- Guides a fine screw that levels the wafer chuck of an ellipsometer. The operator turns the screw by a thumbwheel until the reflected beam is on target.
- Datum: underside of the aluminium tilt plate, z = 0.
- Plate: 5 mm thick, bored Ø9, counterbored Ø11.5 × 1 from above.
- Screw: stainless steel, M6 × 0.5, upright. It carries two stop faces 6.5 mm apart, a wheel below the plate and a Ø9 clip above. They must allow 0.75 mm of travel either way from the middle, and stop against this part.
- Load through the screw: about 10 N downward from sample and chuck, plus the pull of a holding-down spring.
- Greased, in clean room air.
- Two in each instrument, so 60 a year.

Stainless screws tend to seize in stainless or aluminium threads, and this one is turned at every levelling. The bush gives it a phosphor bronze thread instead.

Its length follows from the stops: 6.5 mm between their faces, less 2 × 0.75 mm of travel, leaves 5 mm. That is also the plate's thickness, so both ends lie flush with it, and the M6 × 0.5 thread runs right through, ten pitches long.

The Ø9.04 shank is pressed into the Ø9 hole with 0.04 mm of grip, which keeps the bush from turning with the screw. The chuck pushes the screw down, so the flange, Ø11 × 1, is on top: it rests in the counterbore and carries that load without relying on the press fit. Its upper face is also the landing for the Ø9 clip.

The bush is turned from bar, with shank and thread in one chucking so that the screw stands square in the plate. The press fit closes the thread by about 0.02 mm, which is all the play that a 6H/6g pair of this pitch is sure to have. So an M6 × 0.5 tap is run through again once the bush is in the plate.

The part in FreeCAD (millimetres):

```python
"""Tilt bush."""

import FreeCAD as App
import Part
from FreeCAD import Vector

PRESS = 0.04
EDGE = 0.4
TILT_T = 5
TILT_M = 6
TILT_BUSH_D, TILT_FLANGE, TILT_FLANGE_T = 9, 11, 1


def tilt_plug():
    """The bush before boring: a shank that is pressed into the tilt plate, and a flange that takes the load."""
    shank = Part.makeCylinder((TILT_BUSH_D + PRESS) / 2, TILT_T - TILT_FLANGE_T)
    rim = [e for e in shank.Edges if abs(e.CenterOfMass.z) < 0.001]
    shank = shank.makeChamfer(EDGE, rim)
    flange = Part.makeCylinder(TILT_FLANGE / 2, TILT_FLANGE_T, Vector(0, 0, TILT_T - TILT_FLANGE_T))
    return shank.fuse(flange).removeSplitter()


bush = tilt_plug().cut(Part.makeCylinder(TILT_M / 2, TILT_T))

result = bush
Part.show(result)
```
